The rear bay of a tower head, 100 mm wide and 186 mm high, needs a wall all round: both sides, top and underside. Take x from the left side, z from the underside and y back from the rear face of a 10 mm frame plate. That plate lies 1.6 to 2 mm inside the outline, its corners rounded 20 mm above and 13.5 mm at lower right, with M3 threads in its side edges at y −4, z 49 and 154. Its leg, x 1.6 to 38.4, goes down through the underside. A front cover ends at y −8.5; a back plate 1.5 mm thick, outer face at y 93, carries two small valves. Three hoses need 6 mm grommet holes: at left, y 38, z 149 and y 22, z 139; below, x 45.5, y 58. The cover is drawn off to the rear for service. Quantity: 150 a year.

Since the cover comes off to the rear, it has to be a sleeve that slides over the frame plate with nothing hooked behind it. I roll one lasered strip of 1.5 mm DC01 round three corners, 20 mm outside at the shoulders and 13.5 mm below, so it follows the plate. The ends meet at the lower left with a 0.2 mm gap, the least visible corner. The back plate is welded on before powder coating.

The sleeve runs from 0.4 mm behind the front cover to the back plate, 99.6 mm deep, and so laps the frame plate by 8.1 mm. Four 3.4 mm holes there meet the threads in the plate's edges, and the screws are reached from the sides. With the plate's side edges 1.6 mm inside the outline, the sleeve would bind on this lap: its sides would stand only 0.1 mm off the plate, and the powder coat inside takes 0.06 to 0.1 mm of that. So I ask the plate's designer to set these edges back by 0.3 mm each, to 1.9 mm inside the outline, from the underside up; the leg below keeps its width. The sides then stand 0.4 mm off the plate, at least 0.3 mm with the sleeve's coat on, and the screws draw them in.

The underside would hit the leg, so it has a notch to x 42, open to the front and 0.2 mm deeper than the plate. The hose holes are cut in the flat blank.

The part in CadQuery (millimetres):

```python
"""Rear hood, drawn in the machine's coordinates: the brief's zero lies at x -245, y 92, z 201."""

import cadquery as cq

CLEAR = {2.5: 2.9, 3: 3.4, 4: 4.5, 5: 5.5, 6: 6.6}
T = 1.5  # sheet
GAP = 0.2  # between the flanges of a corner
TOW_L, TOW_R, TOW_BOTTOM, TOW_TOP, COLUMN_R = -245, -145, 201, 387, -205
SEAM_Y = 83.5
TOW_B = 185
SHOULDER_R, CHIN_R = 20, 13.5
HOOD_SCREW_Z = (250, 355)
FRAME_Y = 82
FRAME_T = 10
FRAME_B = FRAME_Y + FRAME_T

TUBE_HOLES, GROMMET_D = [(130, 350), (114, 340)], 6
RINSE_HOLE = (COLUMN_R + 5.5, 150)
HOOD_SCREWS = [(FRAME_Y + 6, z) for z in HOOD_SCREW_Z]

HOOD_Y = SEAM_Y + 2 * GAP
SHOULDER_IN, CHIN_IN = SHOULDER_R - T, CHIN_R - T  # inside radii of the bends

hood = (
    cq.Workplane("XZ", origin=(0, HOOD_Y, 0))
    # outer face, from the bottom flange round to the foot of the left wall
    .moveTo(TOW_L + T + GAP, TOW_BOTTOM)
    .lineTo(TOW_R - CHIN_R, TOW_BOTTOM)
    .tangentArcPoint((CHIN_R, CHIN_R))
    .lineTo(TOW_R, TOW_TOP - SHOULDER_R)
    .tangentArcPoint((-SHOULDER_R, SHOULDER_R))
    .lineTo(TOW_L + SHOULDER_R, TOW_TOP)
    .tangentArcPoint((-SHOULDER_R, -SHOULDER_R))
    .lineTo(TOW_L, TOW_BOTTOM)
    # inner face, and back
    .lineTo(TOW_L + T, TOW_BOTTOM)
    .lineTo(TOW_L + T, TOW_TOP - SHOULDER_R)
    .tangentArcPoint((SHOULDER_IN, SHOULDER_IN))
    .lineTo(TOW_R - SHOULDER_R, TOW_TOP - T)
    .tangentArcPoint((SHOULDER_IN, -SHOULDER_IN))
    .lineTo(TOW_R - T, TOW_BOTTOM + CHIN_R)
    .tangentArcPoint((-CHIN_IN, -CHIN_IN))
    .lineTo(TOW_L + T + GAP, TOW_BOTTOM + T)
    .close()
    .extrude(-(TOW_B - T - HOOD_Y))
)

# notch in the bottom flange
notch = (
    cq.Workplane("XY")
    .box(COLUMN_R + 2 - (TOW_L + T), FRAME_B + GAP - SEAM_Y, T, centered=False)
    .translate((TOW_L + T, SEAM_Y, TOW_BOTTOM))
)
hood = hood.cut(notch)

# screw holes through both side walls
left = cq.Workplane("YZ", origin=(TOW_L, 0, 0))
hood = hood.cut(left.pushPoints(HOOD_SCREWS).circle(CLEAR[3] / 2).extrude(TOW_R - TOW_L))

# grommet holes in the left wall and the bottom
hood = hood.cut(left.pushPoints(TUBE_HOLES).circle(GROMMET_D / 2).extrude(T))
hood = hood.cut(
    cq.Workplane("XY", origin=(0, 0, TOW_BOTTOM)).pushPoints([RINSE_HOLE]).circle(GROMMET_D / 2).extrude(T)
)

result = hood
```
